- Receiving antenna for 401 MHz on a satellite's roof, leaning 45°. It is taken off by hand for transport.
- Datum: the point where the rod leaves its plastic mount; measure along its axis.
- Inward: a 5 mm bore, 11.5 mm deep, then a flat brass face square to the axis with an M4 thread about 8 mm long.
- Outward: at most 250 mm of free room.
- A matching board at its foot suits an antenna up to a third longer than a quarter wave, counted from the board. Board to datum is 36 mm along the signal's path.
- Load: 10 g across it. The thread must not take the bending.
- Indoors and in transport, −20 to +30 °C; visitors see it.
- Four on each satellite, eight a year.

A quarter wave at 401 MHz is 187 mm. The rod stands out 210 mm, which with the 36 mm behind it makes 246 mm, just within the 249 mm that the board suits.

I turn both ends of 5 mm bright bar in 7075-T6, which is light and springs back where soft aluminium would stay bent. The rod weighs 12 g. At 10 g that is 1.1 N at 105 mm, or 10 MPa at the mount.

To keep bending out of the thread, the first 11.5 mm inside the mount are a spigot of 4.95 mm, a close fit in the bore. Its end is a square shoulder that seats on the brass face and makes the contact. Behind it a neck, 3 mm across and 1.5 mm long, lets the shoulder close fully before the M4 thread begins. The whole stud is 7.5 mm long.

The tip is rounded by 1 mm for people's hands. The rod is painted white from the datum outward only. Spigot, shoulder and stud are masked and stay bare: the spigot has just 0.025 mm of room a side, less than a coat of paint, and paint on the shoulder would insulate the contact.

The model, in CadQuery:

```python
"""Roof rod."""

import cadquery as cq

ROD_D = 5
ROD_TIP = 1
ROOF_ROD = 210
ROD_SOCKET = 11.5
ROD_PLAY = 0.05
ROD_THREAD, ROD_STUD, ROD_RELIEF, ROD_NECK = 4, 7.5, 1.5, 3
length = ROOF_ROD

r, spigot, stud, neck = ROD_D / 2, (ROD_D - ROD_PLAY) / 2, ROD_THREAD / 2, ROD_NECK / 2
relief, end = -ROD_SOCKET - ROD_RELIEF, -ROD_SOCKET - ROD_STUD

whip = (
    cq.Workplane("XZ")
    .moveTo(0, end)
    .lineTo(stud - 0.5, end)
    .lineTo(stud, end + 0.5)
    .lineTo(stud, relief)
    .lineTo(neck, relief)
    .lineTo(neck, -ROD_SOCKET)
    .lineTo(spigot, -ROD_SOCKET)
    .lineTo(spigot, 0)
    .lineTo(r, 0)
    .lineTo(r, length - ROD_TIP)
    .tangentArcPoint((r - ROD_TIP, length), relative=False)
    .lineTo(0, length)
    .close()
    .revolve(360, (0, 0, 0), (0, 1, 0))
)

result = whip
```
